This is the turning part of a three-way water valve. Thirty degrees one way it joins the middle port to one neighbour, thirty the other way to the other; in between, everything is shut.

The body is 20 mm long with a 10 mm bore; z = 0 at its gear end. Its three ports lie at z = 10, 60 degrees apart. At each, a flat PTFE ring with a 1.7 mm hole is pressed inward by a spring ring, the hole's edge 4.9 mm from the axis. A gear, 7.6 mm wide, sits from z = −16 to −8.4; its bore is 6 mm with a flat 1 mm deep, which lies on the middle port's side at rest. At the other end a fixed lip stands at z = 22.4 and can keep the plug in.

Water reaches 1.4 bar, and the gear gives up to 0.42 N m. Neither end may leak. Make one a year.

Flat rings seal on a ball, not on a cylinder: on a ball of 4.975 mm radius the edge of a 1.7 mm hole touches all round, at 4.9 mm from the axis. So the plug's middle is a ball, with 9.95 mm cylinders to guide it on both sides.

Two 1.5 mm holes, at ±30 degrees, meet in its centre. They are 60 degrees apart like the ports, so a 30 degree turn lines them up with two neighbours. At rest each hole lies 2.6 mm from the nearest ring's centre, which leaves about 1 mm of closed surface.

O-rings of 1 mm cord, at z = 3 and 17, seal both ends. Their grooves are 8.3 mm across, which leaves 0.85 mm and so squeezes them by 15 %. A 12 mm flange between body and lip holds the plug endways, and a flatted stem takes the gear.

Acetal slides well in water and turns cleanly. All diameters are cut in one chucking, so they run true.

The part in build123d (millimetres):

```python
"""Valve plug. Two holes meet in the middle of its ball, between two O-rings: they join the middle port to one neighbour or the other."""

import math
from build123d import *

X, Y, Z = Vector(1, 0, 0), Vector(0, 1, 0), Vector(0, 0, 1)
CUT = Mode.SUBTRACT
LEAD_IN = 0.4
PLAY = 0.2
BARB_BORE = 1.5
VALVE_ANGLE = 30
VALVE_LENGTH = 20
PLUG_D, PLUG_FLANGE_D, PLUG_FLANGE, PLUG_GROOVE_D, PLUG_GROOVE, PLUG_SEALS = 9.95, 12, 2, 8.3, 1.5, (3, 17)  # O-rings 8 x 1
PLUG_STEM_D = 6
PLUG_STEM = 8
PLUG_FLAT = 1
PLUG_NECK = 8
BALL_HALF, BALL_RUN_OUT = 2.4, 3.5  # the plug is a ball between its O-rings


def at(point, x=X, z=Z):
    """A place: its origin, and where the piece's x and z point."""
    return Location(Plane(origin=point, x_dir=x, z_dir=z))


def facing(point, way):
    """A place whose z points that way."""
    return at(point, Y if abs(way.X) > 0.9 else X - way * way.X, way)


def block(xs, ys, zs, mode=Mode.ADD):
    """A box between two values on each axis."""
    with Locations((min(xs), min(ys), min(zs))):
        Box(abs(xs[1] - xs[0]), abs(ys[1] - ys[0]), abs(zs[1] - zs[0]), align=Align.MIN, mode=mode)


def both(half):
    return -half, half


def drum(d, start, way, length, mode=Mode.ADD):
    """A boss or hole from a point along a direction."""
    with Locations(facing(start, way)):
        Cylinder(d / 2, length, align=(Align.CENTER, Align.CENTER, Align.MIN), mode=mode)


def port_way(angle):
    """A direction square to the plug's axis, by its angle from y, which points to the middle port at rest."""
    return Vector(math.sin(math.radians(angle)), math.cos(math.radians(angle)), 0)


BALL_FOOT = math.sqrt((PLUG_D / 2) ** 2 - BALL_HALF ** 2)  # the ball's radius at its ends

r, stem, groove, top = PLUG_D / 2, PLUG_STEM_D / 2, PLUG_GROOVE / 2, VALVE_LENGTH + PLAY / 2
middle, end = VALVE_LENGTH / 2, -PLUG_NECK - PLUG_STEM
aft, fore = ([(r, z - groove), (PLUG_GROOVE_D / 2, z - groove), (PLUG_GROOVE_D / 2, z + groove), (r, z + groove)] for z in PLUG_SEALS)
with BuildPart() as part:
    with BuildSketch(Plane.XZ):
        with BuildLine():
            Polyline((BALL_FOOT, middle + BALL_HALF), (r, middle + BALL_RUN_OUT), *fore, (r, top), (PLUG_FLANGE_D / 2, top), (PLUG_FLANGE_D / 2, top + PLUG_FLANGE), (0, top + PLUG_FLANGE),
                     (0, end), (stem - LEAD_IN, end), (stem, end + LEAD_IN), (stem, -PLUG_NECK), (r - LEAD_IN, -PLUG_NECK), (r, LEAD_IN - PLUG_NECK), *aft, (r, middle - BALL_RUN_OUT), (BALL_FOOT, middle - BALL_HALF))
            ThreePointArc((BALL_FOOT, middle - BALL_HALF), (r, middle), (BALL_FOOT, middle + BALL_HALF))
        make_face()
    revolve(axis=Axis.Z)
    for angle in both(VALVE_ANGLE):
        drum(BARB_BORE, port_way(angle) * r + Z * middle, -port_way(angle), r, CUT)
    block(both(stem), (stem - PLUG_FLAT, stem), (end, -PLUG_NECK - PLAY), CUT)

result = part.part
```
